- Closes the top of a transformer stack, holds the upper shaft bearing and ties the stack to four cabinet uprights. 60 a year.
- Datum: shaft axis; z = 0 on the tops of four posts at (±130, ±130) mm. M12 studs with 12.9 mm pilots come down into them.
- Bearing housing on top: spigot 54 mm, 4 mm long; four M5 screws on a 76 mm circle, at 45°.
- Uprights: flat faces at y = −240 and +165, 494 mm between their side legs. M10 bolts at x = ±229, z = 27; this height strays 2 mm.
- M5 screws from above at (0, −58), (−57, ±96), (93, ±96), (200, −190), (−185, −125).
- Wire clips on the front: M5 through-bolts at x = −40 and 100, z = 26.
- Warm air rises beside the stack and at y = −190. Gears turn above x = −74 to 110; nothing may fall from them into the stack.
- Load: a stalled drive pushes 210 N sideways at (0, −58).

The plate has to meet vertical faces at front and rear, so I bend one sheet into a tray: 488 mm wide, 405 mm deep, with 45 mm flanges turned up. It is laser cut from S235 and zinc plated. At 5 mm the sheet holds a full M5 thread, so the screws from above need no nuts.

The flanges lie against the uprights. Their bolt slots are 11 mm wide and 14 mm high, which takes up the 2 mm of stray height while the plate rests on the posts. The width leaves 3 mm to each side leg.

The post holes are 13 mm, for the 12.9 mm pilots, and the bearing hole is 54.2 mm.

For air I cut a 90 × 170 mm window on each side and one of 320 × 50 mm in front. The side windows start at x = ±125, outside the gears, so the plate stays closed beneath them apart from the bearing's hole, which its housing covers.

CAD program (CadQuery, mm):

```python
"""Top plate."""

import cadquery as cq

CLEAR = {3: 3.4, 4: 4.5, 5: 5.5, 6: 6.6, 8: 9, 10: 11, 12: 13}
WIDTH = 508
DEPTH = 610
SKIN = 2
PLATE = 5  # holds a full M5 thread
FRAME_X = WIDTH / 2 - SKIN
FOOT_H = 80
UPRIGHT_L = 1410
UPRIGHT_Z = FOOT_H + UPRIGHT_L / 2
UPRIGHT_FRONT, UPRIGHT_REAR = -130, 285
UPRIGHT_GAUGE = 23  # from the angle's heel to its holes
FRAME_BOLT_X, FRAME_BOLT_Z = FRAME_X - UPRIGHT_GAUGE, 687  # from the middle of the upright
BED_W = 488
BED_H = 35
BED_Z = FOOT_H + BED_H
AIR_WINDOW_X = 215
AIR_WINDOW_L = 170
TOP_WINDOW_W = 90
TOP_FLANGE, FRAME_SLOT = 45, 14  # the top plate lies on the posts, and its slots find the uprights
FRONT_WINDOW, FRONT_WINDOW_Y = (320, 50), -190  # the air from the terminal boards rises through it
DECKS, DECK_PITCH, STACK_Y = 8, 160, 115
POST_SQUARE = 260
POST_THREAD = 12
SHORT_POST = 50
DECK_Z = BED_Z + SHORT_POST
TOP_Z = DECK_Z + DECKS * DECK_PITCH
HOUSING_PCD = 76
HOUSING_SPIGOT, HOUSING_PLAY = (54, 4), 0.2
STOP_R = 58
GUARD_X = 18
GUARD_HOLES = (150, 192)
GUARD_SCREWS = [(GUARD_X + x * GUARD_HOLES[0] / 2, y * GUARD_HOLES[1] / 2) for x in (-1, 1) for y in (-1, 1)]
TOP_BONDS = [(200, -190), (-185, -125)]
CLIP_X = (-40, 100)
CLIP_Z = TOP_Z + 26


def pair(pitch):
    return [-pitch / 2, pitch / 2]


STOP_AT = (0, -STOP_R)


def window(places, w, h):
    """Cutters for air windows with rounded corners."""
    return (
        cq.Workplane("XY")
        .pushPoints(places)
        .box(w, h, PLATE, centered=(True, True, False))
        .edges("|Z")
        .fillet(15)
    )


def stack_openings(spigot, post_hole):
    """Cutters for the post holes and the seat of a bearing housing."""
    seat = cq.Workplane("XY").circle((spigot + HOUSING_PLAY) / 2).extrude(PLATE)
    screws = cq.Workplane("XY").polarArray(HOUSING_PCD / 2, 45, 360, 4).circle(5 / 2).extrude(PLATE)
    posts = cq.Workplane("XY").rarray(POST_SQUARE, POST_SQUARE, 2, 2).circle(post_hole / 2).extrude(PLATE)
    return seat.union(screws).union(posts)


front, rear = UPRIGHT_FRONT + PLATE - STACK_Y, UPRIGHT_REAR - PLATE - STACK_Y

# the bent sheet, with inner radius PLATE
inside = (
    cq.Workplane("XY", origin=(0, front + PLATE, PLATE))
    .box(BED_W, rear - front - 2 * PLATE, TOP_FLANGE, centered=(True, False, False))
    .edges("|X and <Z")
    .fillet(PLATE)
)
plate = (
    cq.Workplane("XY", origin=(0, front, 0))
    .box(BED_W, rear - front, TOP_FLANGE, centered=(True, False, False))
    .edges("|X and <Z")
    .fillet(2 * PLATE)
    .cut(inside)
)

# openings in the web
air_windows = [(x, 0) for x in pair(2 * AIR_WINDOW_X - TOP_WINDOW_W)]
threads = cq.Workplane("XY").pushPoints([*TOP_BONDS, STOP_AT, *GUARD_SCREWS]).circle(5 / 2).extrude(PLATE)
plate = (
    plate.cut(stack_openings(HOUSING_SPIGOT[0], CLEAR[POST_THREAD]))
    .cut(window(air_windows, TOP_WINDOW_W, AIR_WINDOW_L))
    .cut(window([(0, FRONT_WINDOW_Y)], *FRONT_WINDOW))
    .cut(threads)
)

# clip holes in the front flange, frame slots in both flanges
clips = (
    cq.Workplane("XZ")
    .pushPoints([(x, CLIP_Z - TOP_Z) for x in CLIP_X])
    .circle(CLEAR[5] / 2)
    .extrude(DEPTH)
)
slots = (
    cq.Workplane("XZ")
    .pushPoints([(x, UPRIGHT_Z + FRAME_BOLT_Z - TOP_Z) for x in pair(2 * FRAME_BOLT_X)])
    .slot2D(FRAME_SLOT, CLEAR[10], 90)
    .extrude(DEPTH, both=True)
)
plate = plate.cut(clips).cut(slots)

result = plate
```
